On the front of a robot's wrist head this piece holds the outer ring of the crossed-roller bearing (70 × 86 × 8 mm) that carries the tool flange, and keeps grease in and welding dust out. Taking the head's front face as zero, the bearing stands 2 mm proud of it, the flange is 75 mm thick from there to 5 mm and 85 mm thick from 6 to its end at 18, and an 85 × 95 × 6 lip seal is to run on the thicker part. The head is a 130 mm disc cut to 114 mm across four sides so that it gets into corners, the joint between the two must be tight, and 2,000 a year are made. Beside the bearing, a pinion's pocket opens the head's front face out to 53.75 mm from the flange's axis. To set the flange to its zero position, a gauge key 4 mm wide enters a notch in the flange and one in this piece, at the middle of a flat side.

The clamping force has to reach the bearing, not the casting. The cap's ledge therefore presses on the outer ring while the gap between cap and head, 0.2 mm before the screws are tightened, stays open.

That gap needs its own seal: an O-ring of 109 × 1.5 mm in a groove, squeezed to 1.15 mm. The lip seal sits in a 95 mm bore in front, and the ledge's 81 mm opening clears the turning flange.

I turn the cap from C45 tube, 132 mm across and 12.8 thick, and mill four flats to 115 mm, in line with the head's. The flats leave material only at the corners, so the sixteen M3 screws stand there in four groups of four on a 120 mm circle, with their heads sunk 3 mm. Many small screws spread the pressure round a thin bearing ring better than four large ones. They pull 17 mm outside that ring, though, and so tip the cap toward the head: at 0.6 N m, about 1 kN a screw, its corners sink by some 0.1 mm, half the gap. Twice that torque, which is usual for M3, would about close it, so 0.6 N m is the limit. A notch for a gauge key is cut in the front. The steel is blackened.

CAD program (build123d, mm):

```python
"""Bearing cap. Z points forward along the flange's axis; the head's front face, zero in the brief, lies at Z = 62."""

import math
from collections import namedtuple
from build123d import *

FLANGE = 80
GAUGE_KEY = 4
PITCH = {3: 0.5, 4: 0.7, 5: 0.8, 6: 1, 8: 1.25, 10: 1.5, 12: 1.75, 14: 1.5, 17: 1, 20: 1.5, 23: 1}  # ISO 261; fine from M14, for plugs, glands and sockets
CLEAR = {3: 3.4, 4: 4.5, 5: 5.5, 6: 6.6, 8: 9, 10: 11, 12: 13.5}  # ISO 273
HEAD_FACE = 62
CAP_FACE = 75
CAP_FLATS = 115
CAP_D = 132
CAP_PCD = 120
CAP_ANGLES = [corner + a for corner in (45, 135, 225, 315) for a in (-12, -4, 4, 12)]
CAP_RING, CAP_CORD, CAP_RING_ROOM, CAP_GROOVE_W = 109, 1.5, 1.15, 2  # the O-ring that shuts the gear room under the cap
ROLLER_D = 86
ROLLER_W = 8
ROLLER_AT = 56
Z = Vector(0, 0, 1)


def polar(r, angle):
    return r * math.cos(math.radians(angle)), r * math.sin(math.radians(angle))


def circle_of(pcd, angles, start=0):
    """Points on a bolt circle: at the angles given, or so many evenly spaced."""
    return [polar(pcd / 2, a + start) for a in ([360 * k / angles for k in range(angles)] if isinstance(angles, int) else angles)]


def spots(frame, points, height=0):
    return [(frame * Pos(u, v, height)).position for u, v in points]


def way(frame, direction=Z):
    return (frame * Pos(direction)).position - frame.position


def outline(points):
    """A face through corners (u, v) or (u, v, radius)."""
    with BuildSketch() as sketch:
        with BuildLine():
            Polyline(*[p[:2] for p in points], close=True)
        make_face()
        for u, v, radius in (p for p in points if len(p) > 2):
            fillet(sketch.vertices().sort_by_distance((u, v, 0))[0], radius)
    face = sketch.face()
    return face if face.normal_at().Z > 0 else -face


def turned(profile, frame=Location()):
    """A profile of (radius, height) revolved about the frame's Z."""
    with BuildPart() as part:
        revolve(Plane.XZ * outline(profile), Axis.Z)
    return frame * part.solid()


def prism(shape, low, high, frame=Location(), draft=0):
    """An outline drawn from one height to another along the frame's Z, narrowing by the draft."""
    face = outline(shape) if isinstance(shape, list) else shape
    with BuildPart() as part:
        extrude(face if face.normal_at().Z > 0 else -face, abs(high - low), taper=draft)
        if (high < low) != (part.part.center().Z < 0):
            mirror(about=Plane.XY, mode=Mode.REPLACE)
    return frame * Pos(0, 0, low) * part.solid()


def oblong(u0, u1, v0, v1, radius=None):
    return [(u, v, radius) if radius else (u, v) for u, v in ((u0, v0), (u1, v0), (u1, v1), (u0, v1))]


def ring(bore, d, low, high):
    return [(bore / 2, low), (d / 2, low), (d / 2, high), (bore / 2, high)]


Cut = namedtuple("Cut", "kind name at out size depth inner lead along", defaults=(0, 0, None))
POINT = math.tan(math.radians(20)) / 2  # height of a 140 degree drill point, in diameters


def seat(name, at, out, d, rise, inner=0, lead=0):
    return Cut("seat", name, [Vector(p) for p in at], out, d, rise, inner, lead)


def flat(name, at, out, along, length, width, radius, rise):
    return Cut("flat", name, [Vector(p) for p in at], out, (length, width, radius), rise, along=along)


def drilled(name, at, out, d, depth):
    return Cut("drill", name, [Vector(p) for p in at], out, d, depth)


def gauge_notch(frame, radius, angle, floor, rise, length=12):
    """A groove for the gauge key, from a radius outward."""
    return flat("gauge notch", spots(frame, [polar(radius + length / 2, angle)], floor), way(frame), way(frame, Vector(polar(1, angle))), length, GAUGE_KEY, 1.6, rise)


def pilot_drill(cut):
    return {"tap": round(cut.size - PITCH.get(cut.size, 0) + 0.01, 1), "ream": cut.size - 0.2, "drill": cut.size}[cut.kind]


def cutter(cut):
    """What one feature takes away, about its own origin."""
    if cut.kind == "flat":
        length, width, radius = cut.size
        return prism(oblong(-length / 2, length / 2, -width / 2, width / 2, radius), 0, cut.depth + 0.5)
    r = cut.size / 2
    if cut.kind == "seat":
        mouth = [(r, cut.depth - cut.lead), (r + 2 * cut.lead, cut.depth + cut.lead)] if cut.lead else [(r, cut.depth + 0.5)]
        return turned([(cut.inner / 2, 0), (r, 0), *mouth, (cut.inner / 2, mouth[-1][1])])
    d, deep = pilot_drill(cut), cut.inner or cut.depth
    wider = [(d / 2, -cut.depth), (r, -cut.depth)] if cut.inner else []
    return turned([(0, -deep - POINT * d), (d / 2, -deep), *wider, (r, 1), (0, 1)])


def machine(cuts):
    """Takes the features off the part that is being built."""
    for holes in (False, True):
        tools = [(cut, cutter(cut)) for cut in cuts if holes == (cut.kind not in ("seat", "flat"))]
        if tools:
            add([Plane(p, x_dir=cut.along, z_dir=cut.out).location * tool for cut, tool in tools for p in cut.at], mode=Mode.SUBTRACT, clean=False)


HERE = Location()
CAP_HOLES = circle_of(CAP_PCD, CAP_ANGLES)
CLAMP_GAP = 0.2
ROLLER_CLAMP = ROLLER_AT + ROLLER_W
BEARING_CAP = [(40.5, ROLLER_CLAMP), (ROLLER_D / 2, ROLLER_CLAMP), (ROLLER_D / 2, HEAD_FACE + 0.7), (ROLLER_D / 2 + 0.5, HEAD_FACE + CLAMP_GAP), (CAP_D / 2, HEAD_FACE + CLAMP_GAP), (CAP_D / 2, CAP_FACE - 1),
               (CAP_D / 2 - 1, CAP_FACE), (48, CAP_FACE), (47.5, CAP_FACE - 0.5), (47.5, CAP_FACE - 6.5), (44, CAP_FACE - 6.5), (44, 66), (40.5, 66)]
CAP_GROOVE = ring(CAP_RING + CAP_CORD - CAP_GROOVE_W, CAP_RING + CAP_CORD + CAP_GROOVE_W, HEAD_FACE, HEAD_FACE + CAP_RING_ROOM)


def bearing_cap_cuts():
    floors = spots(HERE, CAP_HOLES, CAP_FACE - 3)
    return [seat("screw recesses", floors, Z, 6, 3), drilled("screws", floors, Z, CLEAR[3], 11), gauge_notch(HERE, 50, 90, CAP_FACE - 1.5, 1.5)]


with BuildPart() as part:
    add(turned(BEARING_CAP))
    add(turned(CAP_GROOVE), mode=Mode.SUBTRACT)
    Box(CAP_FLATS, CAP_FLATS, 4 * FLANGE, mode=Mode.INTERSECT)
    machine(bearing_cap_cuts())

result = part.part
```
